- Radiates and receives the 2.4 GHz control link of a small indoor quadcopter, to 25 m.
- Datum: underside of the circuit board at the craft's centre; z up, x toward the left wall; mm.
- Board: 0.8 thick, with two 0.7 holes at (9.6, -6.1) and (9.6, 6.1). The first is the feed, through a matching network; the second only holds. Nothing may stand out below the board, since the battery lies close by.
- Plastic wall outboard: stay outside a circle of 15.6 radius about (24.3, 0), and below z 4.5.
- Second circuit board inboard: its edge is at x 5.8, from z 3.3 up.
- Must keep its shape through 1 m falls.
- Quantity: 100,000 a year.

A quarter wave at 2.4 GHz is about 31 mm, more than a bow between these two holes can hold under the height limit. I use the length that fits, 20 mm, and leave the rest to the matching network.

The aerial is 0.5 mm brass wire, which bends easily and, once tinned, solders well. Two legs rise from the holes, turn through 1 mm bends and join in a bow at z 4.1. The bow has a 15.9 mm radius about the wall's own axis, so it follows the wall and stays away from the second board. With both ends soldered, a fall cannot swing it as it would a free whip.

The feet end flush with the board's underside. The 0.7 mm holes leave 0.1 mm round the wire for solder.

The model, in FreeCAD:

```python
"""Aerial. Stands on z = 0; its 20 mm are short of a quarter wave, and the pi network at its foot makes up the rest."""

import math

import FreeCAD as App
import Part
from FreeCAD import Vector

WAIST = 10.3  # centre to the deepest point of each flank
FLANK_R = 14
AERIAL_D, AERIAL_R, AERIAL_ANGLE, AERIAL_H, AERIAL_BEND_R = 0.5, 15.9, 19, 4.1, 1


def turned(v, angle):
    return App.Rotation(Vector(0, 0, 1), angle).multVec(v)


def aerial_feet():
    """The fed end, then the idle one."""
    foot = turned(Vector(-AERIAL_R, AERIAL_BEND_R, 0), -AERIAL_ANGLE) + Vector(WAIST + FLANK_R, 0, 0)
    return [Vector(foot.x, -foot.y, 0), Vector(foot.x, foot.y, 0)]


def bend_middle(top, end):
    """Halfway round the quarter bend from the top of a leg to an end of the bow."""
    middle = Vector(end.x, end.y, top.z)
    return middle + (top - middle + end - middle) * math.sqrt(0.5)


centre, feet = Vector(WAIST + FLANK_R, 0, AERIAL_H), aerial_feet()
bow = [centre + turned(Vector(-AERIAL_R, 0, 0), k * AERIAL_ANGLE) for k in (1, 0, -1)]
tops = [foot + Vector(0, 0, AERIAL_H - AERIAL_BEND_R) for foot in feet]

path = Part.Wire([
    Part.LineSegment(feet[0], tops[0]).toShape(),
    Part.Arc(tops[0], bend_middle(tops[0], bow[0]), bow[0]).toShape(),
    Part.Arc(*bow).toShape(),
    Part.Arc(bow[2], bend_middle(tops[1], bow[2]), tops[1]).toShape(),
    Part.LineSegment(tops[1], feet[1]).toShape(),
])
profile = Part.Wire(Part.makeCircle(AERIAL_D / 2, feet[0]))
aerial = path.makePipeShell([profile], True, False)

result = aerial
Part.show(result)
```
